What we want is a forearm with a simple fixed hand for a small humanoid's left arm. The hand should look like one and hold 50 g about 100 mm from the elbow. Datum: the elbow's axis, which runs fore and aft, at the arm's middle; x outward, z up, in mm, arm hanging.

The elbow's servo sits in a cradle 40 long on the axis, centred. It reaches 19 inward, 39.2 outward, 12.7 up and 9.6 down. An arm horn is on its front shaft, with its plate starting 25.4 from the middle. Behind, a 6.5 bush can be screwed on in line. The horn must shift 3.45 to pass the spline.

The forearm bends 120 degrees inward and 30 outward. The thigh's side is at x -17 beside the hand. The servo stalls at 1.08 N m, and trainees will drop the robot. Volume is 20 a year.

The load is small: 0.05 x 9.81 x 0.103 = 0.05 N m at the elbow. A fixed hook is enough, so fork and hand are one ABS print.

The fork's cheeks are 3.2 mm thick. The front one holds the horn in a recess, the rear one turns on the bush. At stall or in a fall the cheeks would twist against each other, so a web 2 mm thick ties them together, and a spine leads from it to the horn. The web starts 25.6 mm from the axis. The cradle's short end sweeps 22.9 mm as the arm bends, so it passes.

The hand is a C of 4.2 mm wall that opens inward, with three slots that part four fingers, and a thumb. Its tip is 107 mm from the elbow.

It is filament-printed with the rear cheek and the C's edge on the bed. The layers then run round the hook, so a hanging load doesn't pull them apart.

CAD program (CadQuery, mm):

```python
"""Left forearm."""

import cadquery as cq

CASE_DOWN = 26.7
CASE_UP = 10
COLLAR_TOP = 11.6
SPLINE_TOP = 15.4
HORN_BARREL_D = 8.4
HORN_TOP = 17.4
HORN_HUB_D = 12.6
HORN_L = 13
HORN_ROOT_W = 10
HORN_TIP_W = 5.6
HORN_TIP_R = 1.8
HORN_BLEND = 6
HORN_SCREW_AT = 7.3
GAP, LEAD_IN, HORN_PLAY = 0.3, 0.4, 0.25  # a horn's play is the printer's whole scatter, so that it always seats
INSERT_D = 3
PLATE_T = 3
PLATE_IN = CASE_DOWN + GAP
CRADLE_BACK = PLATE_IN + PLATE_T
EAR_AT = (CRADLE_BACK - CASE_UP) / 2  # from the middle of a limb to its servo's ears
CHEEK_T, CHEEK_EDGE, FORK_OUT, SEAT_AT, PAD_D = 3.2, 0.5, 26.8, 12, 7
FORK_IN = FORK_OUT - CHEEK_T
PIVOT_HOLE = 6.8
BUSH_HEAD, BUSH_RIM = 1, 0.4  # a sunk head, so much larger in radius than the pin, keeps the cheek on it
NOSE_BACK = 3
FOREARM_R, FOREARM_L, FOREARM_STEP, FOREARM_WING, WRIST_IN, WRIST_OUT, WING_R, WRIST_R = 12.5, 69.5, -21.5, 23.5, -9.2, 9.8, 2.5, 4.5
HAND_W, HAND_H, HAND_T, HAND_R, HAND_TILT, FINGER_TIP = 28.5, 37.5, 4.2, 5.5, 3.5, -4.5
THUMB_L, THUMB_W, THUMB_R, FINGER_PITCH, FINGER_SLOT, SLOT_TOP, SLOT_END, TIP_R = 18, 13, 2, 18.5, 6.5, -7, 4.5, 6
WEB_X, WEB_Z, SPINE_X, SPINE_Z, SPINE_H = (9, 11), (-48, -24), -8.5, (-45, -4), 3  # stiffen the forearm


def block(xs, ys, zs):
    """A box between two values of each coordinate."""
    middle = tuple(sum(v) / 2 for v in (xs, ys, zs))
    return cq.Workplane("XY", origin=middle).box(*(abs(v[1] - v[0]) for v in (xs, ys, zs)))


def both(size, middle=0):
    return middle - size / 2, middle + size / 2


def horn_outline(play=0):
    hub, root, tip, end = HORN_HUB_D / 2 + play, HORN_ROOT_W / 2 + play, HORN_TIP_W / 2 + play, HORN_L + play
    return (
        cq.Sketch()
        .polygon([(0, -root), (end, -tip), (end, tip), (0, root), (0, -root)])
        .vertices(">X")
        .fillet(HORN_TIP_R + play)
        .reset()
        .circle(hub)
        .clean()
        .vertices(cq.NearestToPointSelector((hub, hub, 0)) + cq.NearestToPointSelector((hub, -hub, 0)))
        .fillet(HORN_BLEND - play)
        .reset()
    )


def horn_pocket():
    """What a horn needs in a cheek: recess, hole for its barrel, hole for its screw's insert. Epoxy fills the play, so that the flanks carry the torque without backlash."""
    mouth = FORK_OUT - EAR_AT
    barrel_r = HORN_BARREL_D / 2 + HORN_PLAY
    recess = (
        cq.Workplane("XY", origin=(0, 0, SPLINE_TOP))
        .placeSketch(horn_outline(HORN_PLAY))
        .extrude(HORN_TOP - SPLINE_TOP)
    )
    flare = (
        cq.Workplane("XY", origin=(0, 0, mouth - GAP))
        .placeSketch(
            horn_outline(HORN_PLAY),
            horn_outline(HORN_PLAY + GAP).moved(cq.Location(cq.Vector(0, 0, GAP))),
        )
        .loft(ruled=True)
    )
    barrel = cq.Workplane("XY", origin=(0, 0, COLLAR_TOP)).circle(barrel_r).extrude(SPLINE_TOP - COLLAR_TOP)
    lead_in = cq.Solid.makeCone(barrel_r, barrel_r + LEAD_IN, LEAD_IN, cq.Vector(0, 0, SPLINE_TOP - LEAD_IN))
    screw_hole = (
        cq.Workplane("XY", origin=(HORN_SCREW_AT, 0, CASE_UP))
        .circle(INSERT_D / 2)
        .extrude(SPLINE_TOP - CASE_UP)
    )
    return recess.union(flare).union(barrel).union(lead_in).union(screw_hole)


def horn_seat(part, plane):
    """A horn's seat in a part; the plane is the servo's, with x along the horn's arm."""
    rise = FORK_IN - EAR_AT - SEAT_AT
    # a boss for the insert inside the thin cheek
    pad = cq.Solid.makeCone(PAD_D / 2, PAD_D / 2 + rise, rise, cq.Vector(HORN_SCREW_AT, 0, SEAT_AT))
    return part.union(pad.moved(plane.location)).cut(horn_pocket().val().moved(plane.location))


def pivot_hole():
    """The pivot's hole in the cheek at +y, countersunk for the bush's head."""
    r = PIVOT_HOLE / 2
    return (
        cq.Workplane("XY", origin=(0, FORK_OUT, 0))
        .polyline([
            (0, 0),
            (0, -CHEEK_T),
            (r, -CHEEK_T),
            (r, -BUSH_RIM - BUSH_HEAD),
            (r + BUSH_HEAD, -BUSH_RIM),
            (r + BUSH_HEAD, 0),
        ])
        .close()
        .revolve(360, (0, 0, 0), (0, 1, 0))
    )


def cheeks(outline, edge=CHEEK_EDGE):
    """A fork's two cheeks, with their outer edges broken."""
    cheek = (
        cq.Workplane("XZ", origin=(0, -FORK_IN, 0))
        .placeSketch(outline)
        .extrude(CHEEK_T)
        .faces("<Y")
        .edges()
        .chamfer(edge)
    )
    return cheek.union(cheek.mirror("XZ"))


def hand():
    """A hook of four fingers and a thumb. The origin is at the wrist."""
    outer = WRIST_IN + HAND_W
    width = both(2 * FORK_OUT)
    hook = (
        block((WRIST_IN, outer), width, (-HAND_H, 0))
        .edges("|Y and >X")
        .fillet(HAND_R)
        .edges("|Y and <X and >Z")
        .fillet(HAND_T / 2)
    )
    palm = (
        block((outer - HAND_T - 2 * HAND_W, outer - HAND_T), width, (HAND_T - HAND_H, -HAND_T))
        .edges("|Y")
        .fillet(HAND_R - 1.5)
    )
    hook = (
        hook.cut(palm)
        .cut(block((FINGER_TIP - HAND_W, FINGER_TIP), width, (-HAND_H, -HAND_H / 2)))
        .edges("|Z")
        .edges("<Z")
        .fillet(TIP_R)
    )
    hook = (
        hook.union(block((WRIST_IN, WRIST_IN + HAND_T), (-FORK_OUT, THUMB_W - FORK_OUT), (-THUMB_L, -HAND_T)))
        .edges("|Y")
        .edges(cq.NearestToPointSelector((WRIST_IN + HAND_T, THUMB_W / 2 - FORK_OUT, -HAND_T)))
        .fillet(THUMB_R)
    )
    for k in (-1, 0, 1):
        hook = hook.cut(block((SLOT_END, outer), both(FINGER_SLOT, k * FINGER_PITCH), (-HAND_H, SLOT_TOP)))
    return hook


def make_left_forearm():
    """Fork and hand in one. The origin is on the elbow's axis."""
    wing, step, wrists = (FOREARM_WING, FOREARM_STEP), (FOREARM_R, FOREARM_STEP), [(WRIST_IN, -FOREARM_L), (WRIST_OUT, -FOREARM_L)]
    back = (-FOREARM_R, -NOSE_BACK)
    outline = (
        cq.Sketch()
        .polygon([back, *wrists, wing, step, (FOREARM_R, -NOSE_BACK), back])
        .vertices(">>Y[1]")
        .fillet(WING_R)
        .reset()
        .vertices("<Y")
        .fillet(WRIST_R)
        .reset()
        .push([(0, -NOSE_BACK)])
        .circle(FOREARM_R)
        .reset()
        .push([((WRIST_IN + WRIST_OUT) / 2, -FOREARM_L)])
        .rect(WRIST_OUT - WRIST_IN - 2 * WRIST_R + 1, HAND_T)
        .reset()
        .clean()
    )
    forearm = cheeks(outline)
    forearm = forearm.union(hand().rotate((0, 0, 0), (0, 1, 0), HAND_TILT).translate((0, 0, -FOREARM_L)))
    forearm = forearm.union(block(WEB_X, both(2 * FORK_IN), WEB_Z))  # a web ties the cheeks together
    # a spine leads from it to the horn, past the servo's collar
    spine = block((SPINE_X, WEB_X[1]), (-FORK_IN, SPINE_H - FORK_IN), SPINE_Z).cut(
        cq.Workplane("XZ", origin=(0, SPINE_H - FORK_IN, 0)).circle(HORN_SCREW_AT).extrude(SPINE_H)
    )
    forearm = forearm.union(spine)
    # a servo whose shaft points forward, in the middle of a limb
    servo = cq.Plane(origin=(0, -EAR_AT, 0), xDir=(0, 0, -1), normal=(0, -1, 0))
    return horn_seat(forearm, servo).cut(pivot_hole())


result = make_left_forearm()
```
